Design the ring that holds the ball screw nut's bearing on top of a cast tower in a robot arm. Datum: tower top, z up, on the shaft axis.

Below: the tower has a bore of Ø61, 2.5 deep, and M4 threads on Ø68 at 0°, 90°, 180° and 270°.

Above: the bearing has a flange Ø58, 6 thick, with six 3.4 mm holes on Ø50, the first at 30°. Its lower face must lie at z = +4. It is screwed down from above.

Through the middle: a turning neck of Ø36.5 reaches up to z = −0.5, and the nut's end, Ø32, passes too. A turning pulley flange of Ø45 has its top at z = −2.5.

The screw pushes or pulls with up to 390 N, and a belt pulls sideways with 56 N. A motor plate leaves a radius of 38 mm free. 4,000 a year.

This ring has to centre one round thing on another, so all its seats come from one lathe: 6061-T6 bar, turned, then drilled and tapped. 390 N over six M3 screws is 65 N each, which aluminium threads carry easily.

A pilot of 60.96 mm enters the tower's bore by 2 mm. It can't be much longer: its end is then 0.5 mm above the turning pulley flange. On top a pocket of Ø58, 3 mm deep, centres the bearing by its flange and puts its face at +4.

The pilot also lengthens the M3 threads, from 4 mm under the pocket to 6 mm. The bore of 40 mm clears the neck by 1.75 mm all round.

The outside is 75 mm, just enough to carry 7 mm screw heads on the Ø68 circle, and inside the 38 mm radius. Those heads clear the bearing's flange by 1.5 mm.

CAD program (CadQuery, mm):

```python
"""Nut carrier."""

import cadquery as cq

CLEARANCE = {3: 3.4, 4: 4.5, 8: 9}
LEAD_IN = 0.4

NUT_FLANGE = 58
NUT_CIRCLE = 50
CARRIER_D = 75
CARRIER_T = 7
CARRIER_CIRCLE = 68
CARRIER_PILOT = 61
CARRIER_BORE = 40
NUT_PILOT = 3

FIT = 0.02  # play of a pilot, a side

smallest = cq.selectors.RadiusNthSelector(0)
largest = cq.selectors.RadiusNthSelector(-1)

flange = cq.Workplane("XY").circle(CARRIER_D / 2).extrude(CARRIER_T).edges("%CIRCLE").chamfer(LEAD_IN)
pilot = cq.Workplane("XY").circle(CARRIER_PILOT / 2 - FIT).extrude(-2)

carrier = (
    flange.union(pilot)
    .faces(">Z").workplane(origin=(0, 0, 0))
    .cboreHole(CARRIER_BORE, NUT_FLANGE, NUT_PILOT)
)
carrier = carrier.edges(smallest).chamfer(LEAD_IN)
carrier = carrier.faces(">Z").edges(smallest).chamfer(LEAD_IN)
carrier = carrier.faces("<Z").edges(largest).chamfer(LEAD_IN)

# tower
carrier = (
    carrier.faces(">Z").workplane(origin=(0, 0, 0))
    .polarArray(CARRIER_CIRCLE / 2, 0, 360, 4)
    .hole(CLEARANCE[4])
)

# screw nut
carrier = (
    carrier.faces(">Z").workplane(origin=(0, 0, 0))
    .polarArray(NUT_CIRCLE / 2, 30, 360, 6)
    .hole(3)
)

result = carrier
```
